In a spring-applied brake this part is pushed onto a friction disc by springs, and pulled off it by a ring magnet, over 0.2 mm of travel.

All sizes are about the shaft's axis. The magnet's pole faces run from 47 to 64 mm and from 88 to 109 mm in diameter. Six springs of 80 N press at radius 49, every 60° from 0°. The disc's lining runs from 68 to 90 mm. Three fixed posts, 7 mm across, stand at radius 49 at 30, 150 and 270°, and must stop the part from turning; its share of the braking torque is 7.6 N m. At 90° motor leads pass, in a strip 25 mm wide whose flat inner edge is 48 mm from the axis. A 47 mm bearing goes through the middle at assembly. The casing's bore is 112 mm. We build 6,000 brakes a year.

It has to carry flux and lie flat, so it is mild steel S235, blanked from plate and ground on both faces. Grinding is needed because the whole gap is 0.2 mm.

The ring is 109 mm outside, like the outer pole. Its 49 mm bore lets the bearing through with 1 mm a side and still covers nearly all of the inner pole.

Thickness follows from the flux. About 1,330 mm² of inner pole face feeds a section of 2π × 32 × 5.6 = 1,126 mm², so the steel runs at 1.2 times the pole's flux density.

Three slots, 7.4 wide and open at the rim, slide on the posts with 0.2 mm a side. Each post takes 7.6 / 0.049 / 3 = 52 N. The slots end at radius 45.3, just outside the lining. So does the 32 mm notch for the leads, whose floor is at 47.

The model, in build123d:

```python
"""Armature."""

from build123d import *

BRAKE_D = 109
BRAKE_HOLE_R = 49
LEAD_NOTCH_W, LEAD_NOTCH_FLOOR, LEAD_NOTCH_R = 32, 47, 4.5
ARMATURE_T = 5.6
ARMATURE_BORE = 49
SPACER_SLOT = 7.4
SPACER_ANGLES = (30, 150, 270)


def brake_outline(bore):
    """A ring with the notch through which the stator's leads pass."""
    with BuildSketch() as outline:
        Circle(BRAKE_D / 2)
        Circle(bore / 2, mode=Mode.SUBTRACT)
        with Locations((0, LEAD_NOTCH_FLOOR)):
            RectangleRounded(LEAD_NOTCH_W, LEAD_NOTCH_W, LEAD_NOTCH_R, align=(Align.CENTER, Align.MIN), mode=Mode.SUBTRACT)
    return outline.sketch


with BuildPart() as armature:
    with BuildSketch():
        add(brake_outline(ARMATURE_BORE))
        with PolarLocations(BRAKE_HOLE_R + SPACER_SLOT, len(SPACER_ANGLES), SPACER_ANGLES[0]):  # the spacers take the braking torque
            SlotCenterToCenter(2 * SPACER_SLOT, SPACER_SLOT, mode=Mode.SUBTRACT)
    extrude(amount=ARMATURE_T)

result = armature.part
```
